Plastic tabs lie over the faces of a laminated core, and M4 bolts pass through both. The bolts mustn't squeeze the plastic, which would creep and let them loosen. Your part goes round the bolt inside the tab and carries the clamping force from a bolt head, nut or steel bracket to the core.

Measured from the core's face, the tab's outer surface is at 2.35 mm. Its hole is 6.5 mm across. Expect about 2.5 kN from each bolt.

The part is also an earth connection. The core's sheets have a thin insulating coat, and nobody will scrape it off, so the contact must be made by tightening alone. The whole joint is varnished afterwards and lives beside a hot coil. Quantity: 120,000 a year.

A steel ring, cold headed and pierced, suits 120,000 a year; it is then hardened and zinc plated. It is 2.5 mm long, so it stands 0.15 mm proud of the tab and takes all the clamping force. The outside is 6.4 mm for the 6.5 mm hole, and the bore is 4.2 mm for the M4 bolt. That leaves 18 mm² of steel, or about 140 MPa at 2.5 kN.

To get through the coat, the core end has a ring-shaped ridge, 0.2 mm high with a 0.2 mm wide top. The top's area is only 3.3 mm², so the bolt presses it onto the coat at about 750 MPa. The ridge has 45° flanks and is formed in the heading blow. Contact resistance and the depth of the bite still have to be measured: beyond 0.15 mm, the tab would be touched.

The model, in build123d:

```python
"""Bush. Its outer end is at z = 0; the ridge's top, which meets the core's face, is at z = -2.5."""

from build123d import *

BUSH_D, BUSH_BORE, BUSH_L = 6.4, 4.2, 2.5
BUSH_RIDGE, BUSH_LAND = 0.2, 0.2  # a ring that bites through the sheets' coat
length = BUSH_L

inner, outer = BUSH_BORE / 2, BUSH_D / 2
ridge, face = (inner + outer) / 2, BUSH_RIDGE - length
with BuildPart() as bush:
    with BuildSketch(Plane.XZ):
        Polygon((inner, 0), (inner, face), (outer, face), (outer, 0), align=None)
        with Locations((ridge, face)):
            Trapezoid(BUSH_LAND + 2 * BUSH_RIDGE, BUSH_RIDGE, 45, align=(Align.CENTER, Align.MIN), rotation=180)
    revolve()

result = bush.part
```
